- Job: guides the upright spindle of a sprung swivel caster at a corner of a driverless pallet truck, and holds the spring's upper seat.
- Datum: swivel axis; z = 0 is the floor.
- Frame: a vertical plate edge, 20 mm thick, stands 25 mm from the axis from z = 110 to 198 and carries the housing.
- Lower guide: a bush, outside Ø44, 20 long, with its lower end at z = 80. A Ø40 collar slides in it and rises to z = 110.
- Spring and thrust bearing: up to Ø38, between the collar and z = 180.
- Upper seat: a screwed sleeve, M35 x 1.5, with a Ø40 x 3 flange below its thread. The flange's top is at z = 183 and is adjusted 3 mm up or down. The sleeve enters from below, and a lock ring clamps it at z = 200. It guides the spindle at z = 190.
- Motion: the caster's yoke meets the housing at z = 80 as its upper stop.
- Load: up to 2.1 kN upwards from the spring, with its seat at the lowest setting and the yoke on its stop, and 0.9 kN sideways at the floor.
- Indoors, dusty; 800 a year.

All the fits lie on one axis, so this is a turned part, bored from below. S355 welds well to the frame.

The outside is Ø50, which touches the plate edge 25 mm from the axis. It runs from z = 80, where the yoke stops, to z = 200, where the lock ring bears.

The bore has three steps:

- Ø44 for 20 mm seats the bush and leaves a 3 mm wall. The frame's plate begins 10 mm above this seat, which keeps the weld away from it.
- Ø42 up to z = 187 passes spring, collar and the sleeve's flange. The step from Ø44 stops the bush. At the highest setting the flange reaches z = 186, so 1 mm stays free.
- M35 x 1.5 over the last 13 mm takes the sleeve. The frame's plate runs on beside this thread, so the weld must stop at z = 177, 10 mm below it, or its shrinkage may bind the sleeve.

The side load puts about 0.9 x 190 / 100 = 1.7 kN on the lower bush, or 2 MPa on its 40 x 20 mm. The mouth of the bush's seat has a 0.5 mm chamfer to lead it in.

The model, in build123d:

```python
"""Caster housing."""

from functools import cache
from build123d import *

CASTER_TRAVEL = 10
YOKE_Z = 70
THRUST_H = 10
HOUSING_D = 50
HOUSING_Z = YOKE_Z + CASTER_TRAVEL
HOUSING_TOP = 200
COLLAR_H = 30
COLLAR_BUSH = 44
CASTER_BUSH_L = 20
SPRING_L = 70
SPRING_Z = YOKE_Z + COLLAR_H + THRUST_H
SEAT_Z = SPRING_Z + SPRING_L
SETTER_D = 35
SETTER_FLANGE = (40, 3)
SETTING = 3
HOUSING_THREAD_Z = SEAT_Z + SETTER_FLANGE[1] + SETTING + 1


def outline(*points, mode=Mode.ADD):
    """Sketches an outline through (x, y) or (x, y, radius) corners."""
    with BuildSketch(mode=Mode.PRIVATE) as face:
        Polygon(*(p[:2] for p in points), align=None)
        for x, y, r in (p for p in points if len(p) == 3):
            fillet(face.vertices().sort_by_distance((x, y, 0))[0], r)
    add(face.sketch, mode=mode)


def turned(*profile, place=Location(), mode=Mode.ADD):
    """Revolves the corners (r, z) or (r, z, radius) about the z axis of place."""
    with BuildSketch(Plane.XZ, mode=Mode.PRIVATE) as section:
        outline(*profile)
    add(place * revolve(section.sketch, Axis.Z, mode=Mode.PRIVATE), mode=mode)


@cache
def make_caster_housing(thread=SETTER_D):
    r, bush, core = HOUSING_D / 2, COLLAR_BUSH / 2, thread / 2
    with BuildPart() as part:
        turned((bush + 0.5, HOUSING_Z), (r - 0.5, HOUSING_Z), (r, HOUSING_Z + 0.5), (r, HOUSING_TOP - 1), (r - 1, HOUSING_TOP), (core, HOUSING_TOP),
               (core, HOUSING_THREAD_Z), (bush - 1, HOUSING_THREAD_Z), (bush - 1, HOUSING_Z + CASTER_BUSH_L), (bush, HOUSING_Z + CASTER_BUSH_L), (bush, HOUSING_Z + 0.5))
    return part.part


result = make_caster_housing()
```
